Two cables enter a braking resistor from below, and this plate holds their glands. It should come off with the cables still in it.

Measure from the underside of the floor, at the middle of its cable window. The window is 70 wide and 28 deep. The floor has M4 threads at ±56, open downward. The terminals' wire entries lie 37 above the datum, at -21.6, -11.4 and -1.2 for the 10 mm² cores, and at 16.7 and 21.9 for the 1.5 mm² cores.

The glands are M25 x 1.5, with a locknut 30 across flats, and M16 x 1.5, with a locknut 19 across flats. Both have threads 6 to 8 long. The stiff 10 mm² cores need room to spread before they reach the terminals. No opening may pass a 12.5 mm probe. Make 2,000 a year for dry or dripping plant rooms.

With the glands level with the floor, the power cores would have only about 30 mm in which to spread. I fold the plate into a shallow well, 8.5 deep, which gives them 39 mm. The well is open at front and back, but by 8.5 only, so the probe stays out.

The well's floor is 76 wide and holds both locknuts flat. The M25 hole lies at -11.5, under the middle one of the three 10 mm² entries. The M16 hole lies at 23, under the outer signal terminal, which leaves 6 mm between the corners of the locknuts. The holes are 25.3 and 16.3.

Sloping sides rise to two flanges with 4.5 holes at ±56. Two screws from below free the plate with its cables.

It is 1.5 mm galvanised DX51D, laser cut, folded and tumbled to take off the sharp edges.

CAD program (CadQuery, mm):

```python
"""Gland plate. Its well gives the cores room to spread, and it comes off with the cables

z = 0 is the underside of the well; the brief's datum, the underside of the enclosure's floor, lies at z = 10.
"""

import math

import cadquery as cq

THICK = 1.5
M4_HOLE = 4.5
WELL_W, WELL_DROP, GLAND_PLATE_W, GLAND_PLATE_D, GLAND_SCREW_X = 76, 8.5, 126, 44, 56
GLAND_PLAY = 0.3  # gland holes M25 and M16, for cables of 3 x 10 and 2 x 1.5 mm2
POWER_GLAND = dict(x=-11.5, d=25, thread=8, flats=29, hexagon=6.5, high=27, bore=17, seal=10, nut=3.5)
SIGNAL_GLAND = dict(x=23, d=16, thread=6, flats=18, hexagon=5, high=21, bore=9, seal=5, nut=2.8)
MITRE = THICK / 2 * math.tan(math.radians(22.5))  # shift of the sheet's corners at a 45 degree bend
TOP = WELL_DROP + THICK

# right half of the folded section, from the underside round to the upper side
HALF = [
    (WELL_W / 2 + MITRE, 0),
    (WELL_W / 2 + WELL_DROP + MITRE, WELL_DROP),
    (GLAND_PLATE_W / 2, WELL_DROP),
    (GLAND_PLATE_W / 2, TOP),
    (WELL_W / 2 + WELL_DROP - MITRE, TOP),
    (WELL_W / 2 - MITRE, THICK),
]

plate = (
    cq.Workplane("XZ")
    .polyline(HALF + [(-x, z) for x, z in reversed(HALF)])
    .close()
    .extrude(GLAND_PLATE_D / 2, both=True)
    # inside, then outside of the bends
    .edges("|Y and (not (<X or >X or <Z or >Z))")
    .fillet(THICK)
    .edges("|Y and (<Z or >Z) and (not (<X or >X))")
    .fillet(2 * THICK)
)

plate = (
    plate.copyWorkplane(cq.Workplane("XY", origin=(0, 0, TOP)))
    .pushPoints([(-GLAND_SCREW_X, 0), (GLAND_SCREW_X, 0)])
    .hole(M4_HOLE)
)
for gland in (POWER_GLAND, SIGNAL_GLAND):
    plate = plate.pushPoints([(gland["x"], 0)]).hole(gland["d"] + GLAND_PLAY)

result = plate
```
